The head of a 6-inch pocket combination square carries all its other pieces. 100,000 a year; workshop damp and dust.

- Reference faces: at least 65 mm at 90° to the blade (within 0.1 mm per 100 mm) and 45 mm at 45°.
- Blade: 152.4 × 20.7 × 1.8 mm, sliding through on edge, fully supported up to 100 mm out either way.
- Draw bolt, square to the blade's edge, pulling 240 N. Below its top: hook at 1.85 mm, which bears 9.15 mm above the blade's lower edge; 7.4 mm body to 13.3, tapering to 4.5 mm at 15.9; nut face at 17, and from there down an M5 thread, which goes in through the head from above. Its wings, 12 mm across, lie in the blade's back groove.
- Nut: 14.6 × 10.5 mm, finger-turned from both sides.
- Level vial: 8.98 × 25 mm, visible, parallel to the 90° face within 2 mm per metre; behind it a plug with an 8.8 × 3.9 mm stem.
- Scriber: 2 mm pin reaching 29 mm in, through a soft bush 3.6 × 6 mm.
- At most 18 mm thick.

Thin walls, several bores and this volume point to die-cast zinc, parted in the blade's plane with 1.5° of draft. A 4.2 mm web carries 15.9 mm wide rims along the working faces, which saves the mass of a solid block.

The slot is 1.85 + 9.15 = 11 mm deep, so the bolt's top ends flush. It is 1.9 mm wide and runs right through for a saw. Its 39.5 mm floor stays covered until 112.9 mm of blade is out. Faces and slot are milled in one clamping, because 0.04 mm over that floor is the whole error allowed.

The bolt's bore is 7.5 mm and 15 mm deep, which leaves the bolt's taper 0.5 mm clear of the step, so all its pull reaches the blade. A window gives fingers room round the nut.

Both vial seats are bored in line to 9.0 mm, parallel to the square face. The bush's seat is 3.3 mm, for a press fit, and 6.5 mm deep, so the bush ends below the surface.

The part in FreeCAD (millimetres):

```python
"""Head."""

from math import cos, degrees, radians, sin, tan

import FreeCAD as App
import Part
from FreeCAD import Vector

BLADE_T = 1.8
HEAD_H, TOP_L, MITRE_L, MITRE_ANGLE = 76.0, 28.5, 50.5, 45
HEAD_T, WEB_T, STRUT_T = 15.9, 4.2, 3.0  # the back mirrors the front
RIM_W, ARM_W, FOOT_W = 2.7, 9.5, 26.2
COVE_R, COVE_DRAFT, COVE_CORNER_R = 6.0, 8, 2.0
BOLT_X, BOSS_D, SEAT_D, SEAT_Z = -21.0, 15.0, 12.0, -17.0
WINDOW_LEFT, WINDOW_RIGHT, WINDOW_TOP, WINDOW_LOW = -37.4, -5.7, -16.7, -44.7
WINDOW_R, SILL_ANGLE = 6.0, 30
BOSS_RUN = 10.0  # both bosses run on into the window, which trims them
STRUT_W, STRUT_ANGLE = 6.2, 41
STRUT_ROOT, STRUT_END, RAMP_ANGLE, RAMP_R = 12.5, 1.0, 20, 3.0  # its ramps: behind the mitre face, and short of the vial's frame
VIAL_X, VIAL_Z, VIAL_BOSS_D = -16.4, -59.0, 13.0
SIGHT_W, SIGHT_H, SIGHT_R = 13.0, 17.0, 0.5  # the vial's window
SCRIBER_X = -6.4
CORNER_R, FOOT_R, BLEND_R, EDGE_R = 4.0, 1.0, 1.0, 0.5
DRAFT, FACE_STOCK, RIM_STOCK = 1.5, 0.5, 0.3
SLOT_DEEP = 11.0
SLOT_W = BLADE_T + 0.1  # its floor is flat up to both sides of the bolt's bore, and keeps the blade square to 5 inches out
BOLT_BORE, BOLT_BORE_DEEP, SHANK_HOLE = 7.5, 15.0, 5.3
MOUTH_D, MOUTH_DEEP = 9.2, 3.2  # the bore's mouth has room for the roots of the bolt's wings
VIAL_BORE = 9.0  # both seats of the vial are bored in line, parallel to the square face
SLEEVE_BORE, SLEEVE_BORE_DEEP, SCRIBER_HOLE, SCRIBER_HOLE_DEEP = 3.3, 6.5, 2.8, 30.0
DRILL_POINT = 118
VIAL_L = 25.0
SLOT_L = TOP_L + SLOT_DEEP / tan(radians(MITRE_ANGLE))
VIAL_BORE_DEEP = HEAD_H + VIAL_Z + VIAL_L / 2  # the vial stands against the floor


def mitre(inset, z):
    """The point at height z that lies inset behind the mitre face."""
    return (-TOP_L + z / tan(radians(MITRE_ANGLE)) + inset / sin(radians(MITRE_ANGLE)), z)


def mitre_end(inset):
    """The point square behind the tip of the mitre face, by inset."""
    x, z = mitre(0, -MITRE_L * sin(radians(MITRE_ANGLE)))
    return (x + inset * sin(radians(MITRE_ANGLE)), z - inset * cos(radians(MITRE_ANGLE)))


def strut(inset, x):
    """The point at x that lies inset behind the strut's upper edge."""
    return (x, WINDOW_LOW + (BOLT_X - x) * tan(radians(STRUT_ANGLE)) - inset / cos(radians(STRUT_ANGLE)))


def flange(inset):
    """The room behind the three faces, from inset inward."""
    low = -HEAD_H - ARM_W
    return [(-inset, low), (-inset, -inset), mitre(inset, -inset), mitre(inset, low)]


def rounded(points, radii, y, inset=0.0):
    """The edges of a counterclockwise outline at y, moved inward by inset, with round corners."""
    points = [Vector(x, y, z) for x, z in points]
    corners = []
    for i, (p, radius) in enumerate(zip(points, radii)):
        # a and b point inward from the sides before and after the corner
        a = (p - points[i - 1]).normalize().cross(Vector(0, 1, 0))
        b = (points[(i + 1) % len(points)] - p).normalize().cross(Vector(0, 1, 0))
        diagonal = (a + b) * (1 / (1 + a.dot(b)))
        if radius == 0:
            corners.append([p + diagonal * inset])
            continue
        if a.cross(b).y > 0:  # an inner corner
            radius = -radius
        centre, r = p + diagonal * radius, radius - inset
        corners.append([centre - a * r, centre - (a + b).normalize() * r, centre - b * r])

    edges = []
    for i, corner in enumerate(corners):
        edges.append(Part.LineSegment(corners[i - 1][-1], corner[0]).toShape())
        if len(corner) == 3:
            edges.append(Part.Arc(*corner).toShape())
    return edges


def drafted(points, radii, start, end, taper):
    """A solid from y = start to y = end that narrows by taper; its round corners are conical."""
    first = rounded(points, radii, start)
    last = rounded(points, radii, end, abs(end - start) * tan(radians(taper)))
    faces = [Part.Face(Part.Wire(first)), Part.Face(Part.Wire(last))]
    for a, b in zip(first, last):
        p, q = a.valueAt(a.FirstParameter), b.valueAt(b.FirstParameter)
        if isinstance(a.Curve, Part.Circle):
            angle = degrees(a.LastParameter - a.FirstParameter)
            faces.append(Part.LineSegment(p, q).toShape().revolve(a.Curve.Center, a.Curve.Axis, angle))
        else:
            corners = [p, a.valueAt(a.LastParameter), b.valueAt(b.LastParameter), q, p]
            faces.append(Part.Face(Part.makePolygon(corners)))
    return Part.Solid(Part.Shell(faces))


def normal(face):
    """The normal in the middle of a face."""
    u0, u1, v0, v1 = face.ParameterRange
    return face.normalAt((u0 + u1) / 2, (v0 + v1) / 2)


def leans(face, angle):
    return abs(normal(face).y + sin(radians(angle))) < 0.001


def leaning(part, angle):
    """The faces that lean by angle from the way the die opens."""
    return [face for face in part.Faces if leans(face, angle)]


def point_length(d):
    return d / 2 / tan(radians(DRILL_POINT / 2))


def drilled(d, deep):
    """A blind hole that rises from z = 0, to cut."""
    point = Part.makeCone(d / 2, 0, point_length(d), Vector(0, 0, deep))
    return Part.makeCylinder(d / 2, deep).fuse(point)


def cylinder(d, height, x, z):
    """An upright cylinder from z on; it hangs down if its height is negative."""
    return Part.makeCylinder(d / 2, abs(height), Vector(x, 0, min(z, z + height)))


def head_hollow():
    """What the die hollows out of one side: the cove behind the rims, down to the web, round both bosses."""
    mouth = RIM_W - WEB_T / 2 * tan(radians(COVE_DRAFT))  # the walls lie RIM_W deep where they meet the milled rim
    hollow = drafted(flange(mouth), [0] * 4, -(WEB_T + HEAD_T) / 2, -WEB_T / 2, COVE_DRAFT)
    cove = [
        edge for edge in hollow.Edges
        if edge.CenterOfMass.y > -WEB_T / 2 - 0.001 and edge.CenterOfMass.z > -HEAD_H
    ]
    hollow = hollow.makeFillet(COVE_R, cove)
    corner = Vector(-RIM_W, -HEAD_T / 2, -RIM_W)
    nearest = min(hollow.Edges, key=lambda edge: (edge.CenterOfMass - corner).Length)
    hollow = hollow.makeFillet(COVE_CORNER_R, [nearest])
    hollow = hollow.cut(cylinder(BOSS_D, SEAT_Z - BOSS_RUN, BOLT_X, 0))
    hollow = hollow.cut(cylinder(VIAL_BOSS_D, -HEAD_H, VIAL_X, WINDOW_LOW + BOSS_RUN))
    bosses = [
        face for face in hollow.Faces
        if isinstance(face.Surface, Part.Cylinder) and abs(normal(face).y) > 0.99
    ]
    blends = [
        edge for face in bosses for edge in face.Edges
        if not isinstance(edge.Curve, Part.Circle) and edge.CenterOfMass.z > -HEAD_H
    ]
    return hollow.makeFillet(BLEND_R, blends)


def head_casting():
    """The head as the die halves form it, with stock on its faces and rims."""
    toe = mitre_end(RIM_W)
    heel, knee, foot = mitre(ARM_W, toe[1]), strut(STRUT_W, -FOOT_W), (-FOOT_W, -HEAD_H)
    rise, fall = tan(radians(MITRE_ANGLE)), tan(radians(STRUT_ANGLE))
    crotch = strut(STRUT_W, (mitre(ARM_W, 0)[0] + strut(STRUT_W, 0)[1] / rise) / (1 + fall / rise))
    sill = (WINDOW_RIGHT, WINDOW_LOW + (WINDOW_RIGHT - BOLT_X) * tan(radians(SILL_ANGLE)))
    depth = HEAD_T / 2 + RIM_STOCK

    outline = [(FACE_STOCK, -HEAD_H), (FACE_STOCK, FACE_STOCK), mitre(-FACE_STOCK, FACE_STOCK), mitre_end(-FACE_STOCK),
               toe, heel, crotch, knee, foot]
    opening = [sill, (WINDOW_RIGHT, WINDOW_TOP), (WINDOW_LEFT, WINDOW_TOP), strut(0, WINDOW_LEFT), strut(0, BOLT_X)]
    left, right = VIAL_X - SIGHT_W / 2, VIAL_X + SIGHT_W / 2
    low, top = VIAL_Z - SIGHT_H / 2, VIAL_Z + SIGHT_H / 2
    sight = [(left, low), (right, low), (right, top), (left, top)]

    head = drafted(outline, [0] * 5 + [CORNER_R] * 3 + [FOOT_R], 0, -depth, DRAFT)
    head = head.cut(drafted(opening, [WINDOW_R] * 5, 0, -depth, -DRAFT))
    head = head.cut(drafted(sight, [SIGHT_R] * 4, 0, -depth, -DRAFT))
    head = head.cut(head_hollow())

    # the strut is thinner than the web
    high, end = WINDOW_TOP - WINDOW_R, knee[0] - STRUT_END
    recess = [mitre(STRUT_ROOT, high), mitre(STRUT_ROOT, toe[1]), (end, knee[1] - WINDOW_R), (end, high)]
    head = head.cut(drafted(recess, [0] * 4, -WEB_T / 2, -STRUT_T / 2, 90 - RAMP_ANGLE))
    ramp_edges = [
        edge for face in leaning(head, 90 - RAMP_ANGLE) for edge in face.Edges
        if abs(edge.Vertexes[0].Y - edge.Vertexes[-1].Y) < 0.001
    ]
    head = head.makeFillet(RAMP_R, ramp_edges)

    walls = [edge for face in leaning(head, DRAFT) for edge in face.Edges]
    relief = [
        edge for face in head.Faces
        if not leans(face, DRAFT) and -HEAD_T / 2 <= face.CenterOfMass.y <= -EDGE_R
        for edge in face.Edges
    ]
    cast_edges = [edge for edge in walls if any(edge.isSame(other) for other in relief)]
    head = head.makeFillet(EDGE_R, cast_edges)  # all cast edges but the rim's
    return head.fuse(head.mirror(Vector(0, 0, 0), Vector(0, 1, 0))).removeSplitter()


head = head_casting()

# square face, top flat, mitre face and both rims are milled bright through the paint
milled = [Vector(x, -HEAD_T / 2, z) for x, z in flange(0)]
head = head.common(Part.Face(Part.makePolygon(milled + milled[:1])).extrude(Vector(0, HEAD_T, 0)))

# the nut seat is milled flat
head = head.fuse(cylinder(SEAT_D, RIM_W, BOLT_X, SEAT_Z)).removeSplitter()

# blade slot
head = head.cut(Part.makeBox(2 * SLOT_L, SLOT_W, 2 * SLOT_DEEP, Vector(-SLOT_L, -SLOT_W / 2, -SLOT_DEEP)))

for d, deep in [(MOUTH_D, MOUTH_DEEP), (BOLT_BORE, BOLT_BORE_DEEP)]:
    hole = drilled(d, deep).rotated(Vector(0, 0, 0), Vector(1, 0, 0), 180)
    head = head.cut(hole.translated(Vector(BOLT_X, 0, 0)))
head = head.cut(cylinder(SHANK_HOLE, SEAT_Z, BOLT_X, 0))

head = head.cut(cylinder(VIAL_BORE, VIAL_BORE_DEEP, VIAL_X, -HEAD_H))

head = head.cut(drilled(SCRIBER_HOLE, SCRIBER_HOLE_DEEP).translated(Vector(SCRIBER_X, 0, -HEAD_H)))
head = head.cut(cylinder(SLEEVE_BORE, SLEEVE_BORE_DEEP, SCRIBER_X, -HEAD_H))

result = head.removeSplitter()
Part.show(result)
```
